A 2 t battery cart has a steel deck plate with a large opening in the middle. Two lengthwise members carry the bending past that opening. Design this member. Datum: middle of its top face, x lengthwise, z up.

- The deck plate is welded along the top; a cross plate closes each end, at x = ±845, but for a 25 mm hole at y = 0, z = -39, where the cables come in.
- Vertical bending of 2.0 kN m between x = ±300, from the full load 200 mm off centre.
- Brackets and cross walls are welded to both sides.
- Cables from the cart's corners run along it, protected, and leave on the inboard side at x = ±230, z = -39. Each exit takes a grommet for a 25 mm hole.
- Room: 90 mm wide, 120 mm deep.
- Used indoors and in rain.
- 100 a year.

The member must resist bending, offer flat sides for welding and shelter cables. An open channel would leave the cables bare, so I take a closed box section in S235, which welds well and is sold in lengths.

A 100 × 60 × 5 tube has a section modulus of about 36 cm³. The stress is 2.0 kN m / 36 cm³ = 56 MPa, against a yield of 235. That leaves room for the welds and the cable holes.

The tube is sawn to 1,690 mm, the distance between the cross plates. Two 25 mm holes go through the inboard wall only, so the outboard wall stays whole. They sit 11 mm above mid-height, where bending stress is low.

CAD program (OpenSCAD, mm):

```openscad
// Main beam. The origin is the middle of the section, 50 mm below the middle of the top face; inboard is -y.

$fn = 96;

HEIGHT = 450;
SHEET_T = 5;
DECK_TOP = HEIGHT - SHEET_T;
DECK_T = 6;
BEAM_W = 60;
BEAM_H = 100;
BEAM_WALL = 5;
MEMBER_X = 845;
// cable way through the main beams
WAY_D = 25;
WAY_Z = 400;
WAY_X = 230;
FRAME_TOP = DECK_TOP - DECK_T;
BEAM_Z = FRAME_TOP - BEAM_H;

module rounded_rectangle(w, h, r) {
    offset(r = r)
        square([w - 2 * r, h - 2 * r], center = true);
}

module beam() {
    difference() {
        rotate([90, 0, 90])
            linear_extrude(height = 2 * MEMBER_X, center = true)
                difference() {
                    rounded_rectangle(BEAM_W, BEAM_H, 2 * BEAM_WALL);
                    rounded_rectangle(BEAM_W - 2 * BEAM_WALL, BEAM_H - 2 * BEAM_WALL, BEAM_WALL);
                }

        for (x = [-WAY_X, WAY_X])
            translate([x, 0, WAY_Z - BEAM_Z - BEAM_H / 2])
                rotate([90, 0, 0])
                    cylinder(h = BEAM_W, d = WAY_D);
    }
}

beam();
```
